Three spring-loaded catches hold the darts of a toy launcher. A turning part on the central shaft must free them one after another, and be able to stop between any two without moving either.

- The catches slide radially, 120° apart. Their inner ends are 2.4 mm wide and rest 3 mm from the shaft's axis; they are of acetal, 2.4 mm thick.
- A dart is free once its catch has moved out by 0.68 mm. Beyond 1.78 mm the catch jams on the dart.
- Each catch pushes inward with 1.05 N at rest, rising by 0.5 N/mm; friction under a cocked dart adds up to 4 N.
- The shaft is steel, Ø2, with a flat 0.6 mm from its axis that ends at a shoulder. It turns at 37 rpm with 0.13 N m, and stops with its flat facing between two catches, within 16° of midway.
- 100,000 a year.

One lobe passing three catches frees them in turn. The base circle has a radius of 3 mm, on which the resting catches lie, and the lobe lifts them by 1.4 mm. That is 0.72 mm more than a dart needs and 0.38 mm short of jamming.

Straight flanks run from the base circle to a nose of 1.5 mm radius. They begin 59° to each side of the nose. A lobe parked midway stands 60° from both neighbours, so it moves neither, but with only 1° to spare. Where the shaft stops 16° off midway, the lobe does move one catch, by less than 0.5 mm. Its dart stays held, as it needs 0.68 mm to come free, but the cam as drawn misses the need that neither catch moves. Its flanks must begin at most 60° − 16° = 44° from the nose. With the lift cut to 1 mm and the nose to 0.3 mm radius they begin at 43°, and the lift is still 0.32 mm more than a dart needs.

Spring and friction come to less than 6 N, acting at most 2.9 mm off the axis: 0.017 N m. The catch also rubs on the lobe, at most 4.4 mm from the axis. With a dry friction coefficient of 0.35 that adds 0.35 × 6 N × 4.4 mm = 0.009 N m. Together they stay under 0.03 N m, against the 0.13 available.

The cam is acetal, like the catches. Acetal rubs and wears more on itself than on steel, so the lobe needs a smear of grease at assembly. The cam is 3 mm thick, which covers their 2.4 mm, and it is gated on its face, so that no gate mark lies on the running edge. A D-shaped bore of Ø1.94 presses on the shaft, and its flat fixes the timing.

CAD program (OpenSCAD, mm):

```openscad
// Release cam. Its one lobe lifts the catches in turn

$fn = 96;

PRESS = 0.06;
PIN_D = 2;
CAM_R = 3;
CAM_LIFT = 1.4;
CAM_NOSE_R = 1.5;
CAM_THICK = 3;
CAM_FLAT = 0.6;  // from the shaft's axis to the flat that keys the cam

// Straight flanks rise from a base circle to a nose on x.
module cam_outline(base) {
    hull() {
        circle(r = base);
        translate([CAM_R + CAM_LIFT - CAM_NOSE_R, 0])
            circle(r = CAM_NOSE_R);
    }
}

module cam_flat() {
    translate([CAM_FLAT, -PIN_D])
        square([PIN_D - CAM_FLAT, 2 * PIN_D]);
}

linear_extrude(CAM_THICK)
    difference() {
        cam_outline(CAM_R);
        difference() {
            circle(d = PIN_D - PRESS);
            cam_flat();
        }
    }
```
